- With a sensor on the motor shaft, this wheel's angle must show which of nine shaft turns a robot joint is in. The two readings may repeat only after nine turns.
- Datum: front face of its own ball bearing; heights run rearward.
- Bearing: 4 × 9 × 4 mm, outer ring fixed; inner ring about 5.6 mm across. The surrounding boss reaches height 5, with a 7.5 mm hole behind the bearing.
- Driving pinion: 24 teeth, module 0.5, 20°, axis 12.75 mm away, teeth from 6 to 9.5, up to 1,755 rpm.
- Magnet: 6 × 2 mm, facing a chip at height 10.5 across about 1 mm of air.
- In front: a rotor spins at −1.6.
- No load but its own friction; 6,000 a year.

Centre distance and module leave 2 × 12.75 / 0.5 − 24 = 27 teeth. The ratio 24/27 is 8/9, so the wheel makes eight turns in nine of the shaft, and the readings repeat only then.

PA6 suits a gear without load, and it can be fastened by heat. A 4.08 mm stub presses into the bearing and is staked over in front, which needs no screw or clip. The staked head is 5.2 mm across and 0.6 mm thick, so it touches only the inner ring and stays 1 mm from the rotor. A 5.4 mm shoulder does the same behind.

The magnet's pocket opens toward the chip and ends at 9.5, which gives the 1 mm gap. A vent runs through the stub and widens from 1.7 mm at the pocket to 1.95 mm in front, so air escapes as the magnet is glued in. The teeth are thinned by 0.1 mm and run free; that play is small against the 40° between neighbouring turns.

The model, in CadQuery:

```python
"""Encoder wheel. Nylon wheel whose stub is heat staked over its bearing; its magnet tells the rotor's nine turns apart. z runs rearward; the front face of the wheel's bearing, the brief's datum, lies at z = 37.3."""

from math import acos, cos, degrees, pi, radians, sin, tan
import cadquery as cq

LEAD_IN = 0.3
WHEEL_BEARING, WHEEL_BEARING_Z = (4, 9, 4), 37.3  # 684
MODULE = 0.5
WHEEL_TEETH = 27
ENCODER_PRESSURE_ANGLE = 20
ENCODER_BACKLASH = 0.1
ENCODER_Z = 43.3
ENCODER_END = 46.8
SENSOR_MAGNET = (6, 2)
MAGNET_PLAY = 0.12
PLASTIC_PRESS = 0.08
WHEEL_SHOULDER_D = 5.4
VENT_D = 1.6
STAKE_D, STAKE_THICK = 5.2, 0.6


def lean(length, angle):
    return length * tan(radians(angle))


def polar(r, angle):
    return r * cos(radians(angle)), r * sin(radians(angle))


def round_piece(*corners):
    """A round piece from the corners (r, z) of its half section."""
    return cq.Workplane("XZ").polyline(corners).close().revolve(360, (0, 0), (0, 1))


def tip_diameter(teeth):
    return MODULE * (teeth + 2)


def flank_angle(teeth, thinning, pressure_angle, r):
    """Degrees from the middle of an involute tooth to its flank at the radius r."""
    alpha, pitch_r = radians(pressure_angle), MODULE * teeth / 2
    roll = acos(min(1, pitch_r * cos(alpha) / r))
    thickness = MODULE * pi / 2 - thinning
    return degrees(thickness / (2 * pitch_r) + tan(alpha) - alpha - tan(roll) + roll)


def encoder_teeth(teeth):
    """Outline of involute teeth, the first on +x."""
    tip, root = tip_diameter(teeth) / 2, (tip_diameter(teeth) - 4.5 * MODULE) / 2
    start = MODULE * teeth / 2 * cos(radians(ENCODER_PRESSURE_ANGLE))
    middle = 0.6 * start + 0.4 * tip
    foot, waist, crest = [
        flank_angle(teeth, ENCODER_BACKLASH, ENCODER_PRESSURE_ANGLE, r) for r in (start, middle, tip)
    ]
    step = 360 / teeth
    outline = cq.Workplane("XY", origin=(0, 0, ENCODER_Z)).moveTo(*polar(root, -foot))
    for k in range(teeth):
        a = k * step
        outline = (
            outline.lineTo(*polar(start, a - foot))
            .threePointArc(polar(middle, a - waist), polar(tip, a - crest))
            .threePointArc(polar(tip, a), polar(tip, a + crest))
            .threePointArc(polar(middle, a + waist), polar(start, a + foot))
            .lineTo(*polar(root, a + foot))
            .threePointArc(polar(root, a + step / 2), polar(root, a + step - foot))
        )
    return outline.close()


def magnet_pocket():
    r, floor = (SENSOR_MAGNET[0] + MAGNET_PLAY) / 2, ENCODER_END - SENSOR_MAGNET[1]
    return round_piece((0, floor), (r, floor), (r, ENCODER_END - LEAD_IN), (r + LEAD_IN, ENCODER_END), (0, ENCODER_END))


def vent(foot, top, angle):
    """A tapered round body of diameter VENT_D at its top."""
    r = VENT_D / 2
    return round_piece((0, foot), (r + lean(top - foot, angle), foot), (r, top), (0, top))


stub, shoulder, seat_end = (WHEEL_BEARING[0] + PLASTIC_PRESS) / 2, WHEEL_SHOULDER_D / 2, WHEEL_BEARING_Z + WHEEL_BEARING[2]
start = WHEEL_BEARING_Z - STAKE_THICK

shaft = round_piece(
    (0, start),
    (STAKE_D / 2, start),
    (STAKE_D / 2, WHEEL_BEARING_Z),
    (stub, WHEEL_BEARING_Z),
    (stub, seat_end),
    (shoulder, seat_end),
    (shoulder, ENCODER_Z),
    (0, ENCODER_Z),
).faces("<Z").edges().fillet(LEAD_IN)

wheel = (
    encoder_teeth(WHEEL_TEETH)
    .extrude(ENCODER_END - ENCODER_Z)
    .union(shaft)
    .cut(magnet_pocket())
    .cut(vent(start, ENCODER_END, 1))
)

result = wheel
```
